Design the blind end of a battery housing that works at 610 m, under 6.1 MPa of sea water, with air inside. The housing is an aluminium tube of 480 mm outside and 430 mm inside diameter, with a ground end face and six M8 threads on a radius of 232 mm. A purge and relief valve with an M20 shank 25 mm long has to be fitted from outside, 140 mm from the tube's axis, with a way through to the inside. The batteries go in and out at the other end; this one is opened only for inspection, and must then seal again. Two are needed a year.

A flat disc is the simplest shape for two pieces a year: 480 mm across and 60 mm thick, milled from 6061-T6 plate in two set-ups, one for the inner face with its seal groove and one for the outer face, on which the valve seals, with no dome to turn.

Treated as a plate resting on the tube at a radius of 217 mm, it sees 1.25 × 6.1 × (217 / 60)² = 100 MPa in the middle. At 40 mm thickness that would be 224 MPa, and the valve's port would raise it further locally, so 60 mm stays.

The seal is an O-ring of 5 mm cord in a face groove 4 mm deep and 6 mm wide, which squeezes it by a fifth. The groove's inner wall, at a radius of 219.1 mm, backs the ring where the sea pushes it. Inside it a 4.1 mm land rests on the tube.

Six 9 mm holes lie outside the seal, so their threads need no sealing. The 20 mm port runs right through.

The model, in CadQuery:

```python
"""Pod cap."""

import cadquery as cq

CLEAR = {3: 3.4, 4: 4.5, 5: 5.5, 6: 6.6, 8: 9, 10: 11, 12: 13.5, 16: 17.5, 20: 22}  # clearance holes

POD_D = 480
POD_CAP_T = 60
POD_SCREWS = (232, 6)  # radius, count
POD_PLUG = (0, -140)
POD_SEAL_R = 221.5  # at depth the cap bears on the tube with the land inside its seal groove
POD_CAP = [(0, 0), (POD_SEAL_R - 2.4, 0), (POD_SEAL_R - 2.4, 4), (POD_SEAL_R + 3.6, 4), (POD_SEAL_R + 3.6, 0), (POD_D / 2, 0), (POD_D / 2, POD_CAP_T), (0, POD_CAP_T)]


def pod_cap(port):
    radius, count = POD_SCREWS
    return (
        cq.Workplane("XZ")
        .polyline(POD_CAP).close()
        .revolve(360, (0, 0, 0), (0, 1, 0))
        .faces(">Z").workplane(origin=(0, 0, 0))
        .polarArray(radius, 0, 360, count)
        .hole(CLEAR[8])
        .faces(">Z").workplane(origin=(0, 0, 0))
        .pushPoints([POD_PLUG])
        .hole(port)
    )


result = pod_cap(20)
```
